- Joins two linear axes crosswise in a dispensing machine: the lower one runs along x, the upper one lies upside down along y. Datum: the crossing point.
- Each axis offers two flat strips, 14 wide and 146 long, centred 69 either side of its screw.
- Lower axis: M6 threads at (±30, ±69), holes for 6 mm dowels at (0, ±69), 7 deep.
- Upper axis: M6 screws come down through it at (±69, ±58) and reach 10 mm past its face. Dowel holes at (±69, 0), 7 deep.
- The covers of both axes pass 4 mm from this part's faces.
- A cable tray, up to 3 kg with its chains and leads and reaching far to the rear, lies on top, with M5 screws at x −124 and −92, y 38 and 64.
- The two axes must stay square under 2,150 N along either one and 80 N m of tilt.
- 150 a year.

Squareness is the point of this part, and it comes from four dowel holes. I ream them in one set-up, 138 mm apart in each pair, at 5.98 mm so that the dowels press in. The sliding fit is left to the axes.

The body is a plain 152 x 152 mm plate of 6061, 12 mm thick. That gives the upper axis's screws their full 10 mm of thread, and holds the dowels over 10 mm with 6 standing out. Both faces are milled on a vacuum plate, since the axes bolt flat against them.

An M6 head is 6 mm high and the upper cover passes at 4, so the lower axis's screws sit in counterbores 6.5 mm deep.

The tray gets an ear at the left rear, 62 mm out and 50 wide, in the same plate. One piece saves a bracket and a joint. Its inner corner has a 10 mm radius, because the tray's weight shakes there at every reversal. The plate is anodised.

The model, in build123d:

```python
"""Saddle."""

from functools import cache
from build123d import *

SIDES = (-1, 1)
DOWN = (0, 0, -1)
CLEAR = {3: 3.4, 4: 4.5, 5: 5.5, 6: 6.6, 8: 9, 10: 11}
SINK = {3: 6.5, 4: 8, 5: 9.5, 6: 11}  # counterbores for ISO 4762 heads
DOWEL_FIT = 0.02  # a dowel's reamed hole is so much under it where it is pressed, and over it where it slips
SLIDER = 152
WING_Y = 69
WING_TAPS = 30
WING_BOLTS = 58
SADDLE_T, SADDLE_SINK, SADDLE_EAR, EAR_HOLES = 12, 6.5, (62, 50), [(x, y) for x in (-124, -92) for y in (38, 64)]
AXIS_DOWEL = (6, 16)


def grid(a, b, at=(0, 0)):
    """The four corners of a hole pattern a x b."""
    return [(at[0] + sa * a / 2, at[1] + sb * b / 2) for sa in SIDES for sb in SIDES]


def mean(pair):
    return sum(pair) / 2


def span(pair):
    return pair[1] - pair[0]


def facing(point, way):
    return Plane(origin=point, z_dir=way).location


def boss(points, way, d, length, mode=Mode.ADD):
    with Locations(*[facing(p, way) for p in points]):
        Cylinder(d / 2, length, align=(Align.CENTER, Align.CENTER, Align.MIN), mode=mode)


def drill(points, way, d, depth):
    boss(points, way, d, depth, Mode.SUBTRACT)


def counterbore(points, way, m, sink, depth):
    drill(points, way, SINK[m], sink)
    drill(points, way, CLEAR[m], depth)


def holes(points, d):
    """Round holes in the sketch that is open."""
    with Locations(*points):
        Circle(d / 2, mode=Mode.SUBTRACT)


def blank(a, b, r=0):
    """A rectangle between limits, in the sketch that is open."""
    with Locations((mean(a), mean(b))):
        RectangleRounded(span(a), span(b), r) if r else Rectangle(span(a), span(b))


X_DOWELS, Y_DOWELS = [(0, s * WING_Y) for s in SIDES], [(s * WING_Y, 0) for s in SIDES]


@cache
def make_saddle():
    """Joins the two sliders crosswise. Its four dowel holes, reamed in one set-up, make Y square to X. Its ear carries the chain tray."""
    ear_w, ear_d = SADDLE_EAR
    with BuildPart() as saddle:
        with BuildSketch() as outline:
            Rectangle(SLIDER, SLIDER)
            blank((-SLIDER / 2 - ear_w, 0), (SLIDER / 2 - ear_d, SLIDER / 2))
            fillet(outline.vertices().sort_by_distance((-SLIDER / 2, SLIDER / 2 - ear_d, 0))[0], 10)
            holes(grid(2 * WING_Y, 2 * WING_BOLTS), 6)
            holes(EAR_HOLES, 5)
            holes(X_DOWELS + Y_DOWELS, AXIS_DOWEL[0] - DOWEL_FIT)
        extrude(amount=SADDLE_T)
        counterbore([(x, y, SADDLE_T) for x, y in grid(2 * WING_TAPS, 2 * WING_Y)], DOWN, 6, SADDLE_SINK, SADDLE_T)
    return saddle.part


result = make_saddle()
```
